This part closes the tail of a delivery robot's chassis box and holds the charging block against a dock's push of about 50 N. With x from the centre line, depth from the drive axle and z from the floor, it stands between the floor plate (top at z 28) and the top plate (underside at z 230), its outer face at depth 410, and meets side walls whose inner faces are at x ±207. At the +x corner the side wall stops at depth 348 to make room for a scanner of 88 mm diameter centred at x 212, depth 425; seats with their tops at z 138 reach in to x ±103 on both sides. The block's four M4 standoffs are at x ±66, z 127 and 159, and cable grommets for 32 mm holes go at x ±120, z 160. We need 200 a year, for indoor use.

The wall has to join floor and both sides and reach up to the top plate, which is screwed to the side walls later and isn't welded to this one, yet step round a scanner. I cut it from 3 mm S235 and weld it in, which needs no tooling. One 45° bend starts near x 147 and carries the sheet back to the shortened side wall. That closes the corner with one piece and leaves about 12 mm to the scanner's body.

Below z 138 the sheet is cut away outside x ±103, so it stands on the floor plate in the middle and on the seats at the sides. The standoffs screw into M4 threads in the sheet; 3 mm gives about four turns, and a nut behind locks each. The dock's 50 N push bears on the sheet through their shoulders. The 32 mm cable holes end 6 mm above the seats, which leaves a strip of sheet under each grommet.

CAD program (build123d, mm):

```python
"""Tail wall. Depth runs toward -y, so the outer face lies at y = -410; +x is on the right as seen from behind the robot."""

import math
from build123d import *

LOW = (Align.CENTER, Align.CENTER, Align.MIN)
SIDES = (1, -1)
WALL = 3  # of all formed covers
SKIRT_Z = 20
STRIP_Z = 234
CORE_X, CORE_Y, CORE_CUT, CORE_T = 210, 410, 62, 3  # two opposite corners are cut back for the lidars
FLOOR_Z = SKIRT_Z + WALL
FLOOR_T = 5
NOSE_X = 103
FLOOR_TOP = FLOOR_Z + FLOOR_T
TOP_T = 4
TOP_Z = STRIP_Z - TOP_T
TAIL_SEAT_Z = 133
TAIL_SEAT_T = 5
LIDAR_Z = TAIL_SEAT_Z + TAIL_SEAT_T
GROMMET_X, GROMMET_ZS, GROMMET_D = 120, (143, 160), 32  # cable ways in the front and the tail wall
CHARGE_Z = 143
CHARGE_HOLES = (132, 32)


def corners(across, along, at=(0, 0)):
    """Four points on a rectangle."""
    return [(at[0] + i * across / 2, at[1] + j * along / 2) for i in SIDES for j in SIDES]


def folded(points, t, plane=Plane.XY, r=None):
    """The section of a sheet t thick that is bent along the centre line through points, with the inside radius r."""
    r = r or t
    line = [Vector(*p) for p in points]
    normals = [Vector(-(b - a).Y, (b - a).X).normalized() for a, b in zip(line, line[1:])]
    mitres = [normals[0], *[(a + b) / (1 + a.dot(b)) for a, b in zip(normals, normals[1:])], normals[-1]]
    with BuildSketch(plane) as cut:
        Polygon(*[p - m * t / 2 for p, m in zip(line, mitres)], *[p + m * t / 2 for p, m in zip(line[::-1], mitres[::-1])], align=None)
        for p, m, a, b in zip(line[1:], mitres[1:], normals, normals[1:]):
            inward = m * math.copysign(t / 2, a.cross(b).Z)
            fillet(cut.vertices().sort_by_distance(p + inward)[0], r)
            fillet(cut.vertices().sort_by_distance(p - inward)[0], r + t)
    return cut.sketch


seat_top = LIDAR_Z
grommet_z = GROMMET_ZS[1]
holes = corners(*CHARGE_HOLES, (0, CHARGE_Z))

y, knee = CORE_T / 2 - CORE_Y, CORE_X - CORE_CUT - 0.6
with BuildPart() as wall:
    extrude(folded([(CORE_T - CORE_X, y), (knee, y), (knee + 60, y + 60)], CORE_T, Plane.XY.offset(FLOOR_TOP)), amount=TOP_Z - FLOOR_TOP, dir=(0, 0, 1))
    with Locations([(s * (NOSE_X + 100), -CORE_Y, 0) for s in SIDES]):  # over the seats
        Box(200, 200, seat_top, align=LOW, mode=Mode.SUBTRACT)
    with BuildSketch(Plane.XZ.offset(CORE_Y)):
        with Locations([(s * GROMMET_X, grommet_z) for s in SIDES]):
            Circle(GROMMET_D / 2)
        if holes:
            with Locations(holes):
                Circle(4 / 2)
    extrude(amount=-CORE_T, mode=Mode.SUBTRACT)

result = wall.part
```
